Shaft for a servo motor, 3,000 rpm, 42 Nm peak. Stations run from the mounting face, rearward positive. The customer's end is fixed: 24 k6 from -50 to 0, an 8 x 7 x 40 key starting 5 mm from the tip, and an M8 thread 19 deep. It takes 490 N radial at -25 and 196 N axial. A rubber lip seal for 28 mm runs at 13 to 20. The front bearing, 30 bore, sits at 24 to 37 and is fitted from the front, with a 1.5 mm circlip before it. Two rotor hubs with 29.97 bores fill 52 to 182, with a 3 mm plate at each end and an 8 x 7 x 125 key; they are pressed on from the rear. The rear bearing, 17 bore, sits at 196 to 208. A resolver rotor, 12 bore, fills 222 to 245, held by an M12 x 1 nut. 3,000 a year.

Everything on this shaft but the keys goes on from one end or the other, so the diameters step down both ways from a 38 mm collar at 44 to 49. The front plate and the hubs are pressed against that collar, and a 35 mm shoulder at 37 stops the front bearing.

C45 is cheap, turns well and can be induction hardened where the seal lip rubs. The bearing and hub seats are ground. The seal's track is 28 mm and the bearing's seat 30, so the bearing doesn't scratch the track as it passes. A slim 15° lead-in opens the lip gently.

Strength is no problem. At the inner end of the customer's keyway, past the M8 hole, a 20 mm circle is left, which sees 42,000 / 1,571 = 27 MPa in torsion. The side load adds 490 × 20 / 785 = 12 MPa of bending at the keyway's inner end.

The part in build123d (millimetres):

```python
"""Shaft."""

from math import radians, tan
from build123d import *

LEAD = 0.5  # chamfer on shaft steps
FRONT_BEARING = (30, 55, 13)
FRONT_BEARING_AT = 24
REAR_BEARING = (17, 40, 12)
REAR_BEARING_AT = 196
SHAFT_CLIP_D, SHAFT_CLIP_T, SHAFT_CLIP_W = 28.6, 1.5, 1.6  # DIN 471 30 x 1.5; the groove's spare width lies under the ring
FRONT_BEARING_END = FRONT_BEARING_AT + FRONT_BEARING[2]
REAR_BEARING_END = REAR_BEARING_AT + REAR_BEARING[2]
SHAFT_CLIP_AT = FRONT_BEARING_AT - SHAFT_CLIP_T
SHEET_T = 0.5
SHEETS = 260
STACK_AT = 52
STACK_L = SHEETS * SHEET_T
HUBS = 2
CORE_SEAT_D = 30
ROTOR_KEY_L = 125
PLATE_T = 3
HUB_L = STACK_L / HUBS
END_D, END_L, END_CHAMFER = 24, 50, 1  # IEC 60072 shaft end, k6
SHOULDER_D, TRACK_D, TRACK_LEAD = 26.4, 28, 3  # a square shoulder, then a 15 degree lead-in to the seal's track
TRACK_END, TRACK_STEP = 19.5, 0.8  # the bearing passes clear over the track
KEY_W = 8
KEY_H = 7
KEY_L = 40
KEY_FROM_END = 5
KEYWAY_DEPTH = 4
END_THREAD, END_THREAD_L, END_DRILL_L, END_SINK_D = 8, 19, 25, 9.6  # M8 with the depths of DIN 332 D; the sink is smaller than the standard's 12.2
ABUTMENT_D, COLLAR_D, COLLAR_AT, NECK_D, NECK_AT, BODY_D = 35, 38, 44, 22, 188, 16
TAIL_D = 12
TAIL_AT = 222
THREAD_AT = 244
SHAFT_END = 261
CENTRE_D = 4
UNDERCUT_W, UNDERCUT_D = 2, 10.4
BEARING_TIGHT = 0.01  # k5 seats


def section(points):
    """A half section through the axis, from (r, z) points."""
    with BuildSketch(Plane.XZ) as sketch:
        Polygon(*points, align=None)
    return sketch.sketch


def ring(inner_d, outer_d, z0, z1):
    return section([(inner_d / 2, z0), (outer_d / 2, z0), (outer_d / 2, z1), (inner_d / 2, z1)])


KEYWAYS = [(END_D / 2 - KEYWAY_DEPTH, KEY_FROM_END + KEY_L / 2 - END_L, KEY_L), (CORE_SEAT_D / 2 - KEYWAY_DEPTH, STACK_AT + HUB_L, ROTOR_KEY_L)]  # floor, middle, length


def tapped(d, pitch, thread, drill):
    """A blind tapped hole from z = 0 down: thread at its major diameter, tap drill, point."""
    core = (d - pitch) / 2
    with BuildPart() as hole:
        revolve(section([(0, 0), (d / 2, 0), (d / 2, -thread), (core, -thread), (core, -drill), (0, -drill - core * tan(radians(20)))]), Axis.Z)
    return hole.part


def shaft_outline():
    """(r, z) from the drive end to the tail, without grooves."""
    front, rear, c = (FRONT_BEARING[0] + BEARING_TIGHT) / 2, (REAR_BEARING[0] + BEARING_TIGHT) / 2, LEAD
    core, tail, collar_end = CORE_SEAT_D / 2, TAIL_D / 2, STACK_AT - PLATE_T
    return [(END_D / 2 - END_CHAMFER, -END_L), (END_D / 2, END_CHAMFER - END_L), (END_D / 2, 0), (SHOULDER_D / 2, 0),
            (TRACK_D / 2, TRACK_LEAD), (TRACK_D / 2, TRACK_END), (front, TRACK_END + TRACK_STEP),
            (front, FRONT_BEARING_END), (ABUTMENT_D / 2, FRONT_BEARING_END), (ABUTMENT_D / 2, COLLAR_AT), (COLLAR_D / 2 - c, COLLAR_AT),
            (COLLAR_D / 2, COLLAR_AT + c), (COLLAR_D / 2, collar_end), (core, collar_end), (core, NECK_AT - 3 * c), (core - c, NECK_AT),
            (NECK_D / 2, NECK_AT), (NECK_D / 2, REAR_BEARING_AT), (rear, REAR_BEARING_AT), (rear, REAR_BEARING_END + 0.5),
            (BODY_D / 2, REAR_BEARING_END + 2), (BODY_D / 2, TAIL_AT), (tail, TAIL_AT), (tail, SHAFT_END - 1), (tail - 1, SHAFT_END)]


end_hole = tapped(END_THREAD, 1.2, END_THREAD_L, END_DRILL_L)
with BuildPart() as shaft:
    revolve(section([(0, END_SINK_D / 2 / tan(radians(30)) - END_L), (END_SINK_D / 2, -END_L), *shaft_outline(), (CENTRE_D / 2, SHAFT_END),
                     (0, SHAFT_END - CENTRE_D / 2 / tan(radians(30)))]), Axis.Z)
    revolve(ring(SHAFT_CLIP_D, ABUTMENT_D, SHAFT_CLIP_AT, SHAFT_CLIP_AT + SHAFT_CLIP_W), Axis.Z, mode=Mode.SUBTRACT)
    revolve(ring(UNDERCUT_D, BODY_D, THREAD_AT - UNDERCUT_W, THREAD_AT), Axis.Z, mode=Mode.SUBTRACT)
    with Locations(Location((0, 0, -END_L), (180, 0, 0))):
        add(end_hole, mode=Mode.SUBTRACT)
    for floor, middle, length in KEYWAYS:
        with BuildSketch(Plane(origin=(0, floor, middle), x_dir=(0, 0, 1), z_dir=(0, 1, 0))):
            SlotOverall(length, KEY_W)
        extrude(amount=KEY_H, mode=Mode.SUBTRACT)

result = shaft.part
```
